We need the piece on which a pool robot's track wheel turns, and which keeps that wheel on its fixed plastic stub axle.

Measure from the stub's end, outward positive.
- Stub: 23.2 mm across at its end, growing by 0.021 mm per mm inward. A pilot hole in the end takes a 4.2 mm thread-forming screw.
- Wheel hub: from −25.5 to −0.5 mm. Its bore is 29.0 mm at the inner end and 29.5 mm at the outer; its outer end is 35 mm across.
- Chassis collar behind the hub: at −25.8 mm.
- Side cover: a ring of 15 mm outside and 11.8 mm inside, at +2.6 mm.

The wheel runs at 27 rpm, wet, in chlorinated or salted water with some grit. Weight, belt and gear together can push with 230 N across the axle. 400,000 a year.

A plain bearing is enough here. 230 N on 29 × 25 mm is 0.32 MPa, and the surfaces slide at only 41 mm/s. HDPE runs wet without grease and cannot rust, and a ball bearing would cost far more 400,000 times a year.

The cap is one injection moulding: a sleeve 25.2 mm long with a 2.5 mm flange. The sleeve's inside follows the stub's taper with 0.2 mm of play on the diameter. Its outside follows the wheel's taper with 0.25 mm. So the draft that the mould needs costs no bearing fit, and the wall stays between 2.4 and 2.9 mm.

The flange is 37 mm across, so it overlaps the 35 mm hub all round. It closes the sleeve's end and seats on the stub, which leaves the hub 0.5 mm free under it. One 4.6 mm hole takes the screw. A 0.5 mm chamfer leads the sleeve into the wheel.

The model, in build123d:

```python
"""Wheel cap."""

import math
from build123d import *

FINE_DRAFT = math.tan(math.radians(0.6))  # draft of the sleeve, outside and inside
WALL = 2.5
LARGE = 4.2
WHEEL_X = 181.5
WHEEL_WIDTH = 33
HUB_D = 35
HUB_BORE = 29
STUB_D, STUB_END = 23.2, 190.5  # at its tip


def cone(at, z0, d0, z1, d1):
    plane = Plane((at[0], at[1], z0), x_dir=(1, 0, 0), z_dir=(0, 0, z1 - z0))
    return Solid.make_cylinder(d0 / 2, abs(z1 - z0), plane) if d0 == d1 else Solid.make_cone(d0 / 2, d1 / 2, abs(z1 - z0), plane)


def rod(at, d, z0, z1):
    return cone(at, z0, d, z1, d)


def boss(at, d, root, tip):
    """A round boss, or the pin that cores a hole: d at its tip, drafted toward its root."""
    return cone(at, root, d + 2 * FINE_DRAFT * abs(tip - root), tip, d)


def clearance(at, screw, z0, z1):
    return rod(at, screw + 0.4, z0, z1)


sleeve = STUB_END - (WHEEL_X - WHEEL_WIDTH / 2) - 0.3
with BuildPart() as cap:
    add(boss((0, 0), HUB_BORE - 0.25, 0, -sleeve))
    with BuildSketch():
        Circle(HUB_D / 2 + 1)
    extrude(amount=WALL)
    chamfer(cap.edges().group_by(Axis.Z)[0], 0.5)
    add(boss((0, 0), STUB_D + 0.2, -sleeve, 0), mode=Mode.SUBTRACT)
    add(clearance((0, 0), LARGE, 0, WALL), mode=Mode.SUBTRACT)

result = cap.part
```
